At the rear of a floor saw, a slotted sighting arm shows the line of the cut, and this piece holds it out from the frame in line with the blade. The frame is an upright 6 mm plate with a 13.5 mm hole, reached from behind. The arm's inner face must be 105 mm from the plate's outer face. The arm is 6 mm thick with a 12.5 mm slot, its tip is up to 265 mm from its pivot, and it has to swing and slide once its M12 locknut is slackened; nut and washer take 17 mm. Allow for a 200 N knock on the arm, outdoors and wet. One per saw, 150 a year.

A hexagon bar gives a wrench its flats without milling, so the part is finished on a lathe from 24 mm stock in free-cutting steel 11SMnPb30, then zinc plated.

The body is 105 mm long, which sets the arm's distance. Its end face is wider than the 12.5 mm slot, so the arm clamps against solid steel and friction holds its angle. From that face an M12 stud stands out 28 mm: 6 mm for the arm, 17 mm for washer and locknut, and 5 mm to spare. A 4 mm relief at its root lies inside the arm's thickness.

The other end has an M12 thread 20 mm deep for a bolt through the frame. A 200 N knock sideways on the arm's tip, 265 mm from the pivot, gives 53 N·m there, or about 39 MPa in the drilled hexagon. The stud's 9.2 mm relief bears this only while the locknut clamps the arm hard against the end face; with the nut slack, such a knock can bend the stud.

The model, in FreeCAD:

```python
"""Standoff."""

import math

import FreeCAD as App
import Part
from FreeCAD import Vector

PITCH = {6: 1, 8: 1.25, 10: 1.5, 12: 1.75, 14: 2, 16: 2, 20: 2.5}
STANDOFF = 105


def threaded_end(d, pitch, start, end):
    """A relief and a chamfered thread, outward from start."""
    root = d / 2 - round(0.8 * pitch, 1)
    return [(root, start), (root, start + 4), (d / 2, start + 4), (d / 2, end - (d / 2 - root)), (root, end)]


STANDOFF_FLATS, STANDOFF_THREAD, STUD = 24, 20, 28
STUD_END = threaded_end(12, PITCH[12], STANDOFF, STANDOFF + STUD)

corner = STANDOFF_FLATS / 2 / math.cos(math.radians(30))
hexagon = [
    Vector(corner * math.cos(math.radians(a)), 0, corner * math.sin(math.radians(a)))
    for a in range(30, 390, 60)
]

profile = [Vector(r, y, 0) for r, y in [(0, STANDOFF), *STUD_END, (0, STANDOFF + STUD)]]
stud = Part.Face(Part.makePolygon(profile + profile[:1])).revolve(Vector(0, 0, 0), Vector(0, 1, 0), 360)

body = Part.Face(Part.makePolygon(hexagon + hexagon[:1])).extrude(Vector(0, STANDOFF, 0))

# A blind thread, with its tap drill three pitches deeper.
thread = Part.makeCylinder(12 / 2, STANDOFF_THREAD, Vector(0, 0, 0), Vector(0, 1, 0))
drill = Part.makeCylinder(
    (12 - PITCH[12]) / 2, STANDOFF_THREAD + 3 * PITCH[12], Vector(0, 0, 0), Vector(0, 1, 0)
)

result = body.fuse(stud).cut(thread.fuse(drill))
Part.show(result)
```
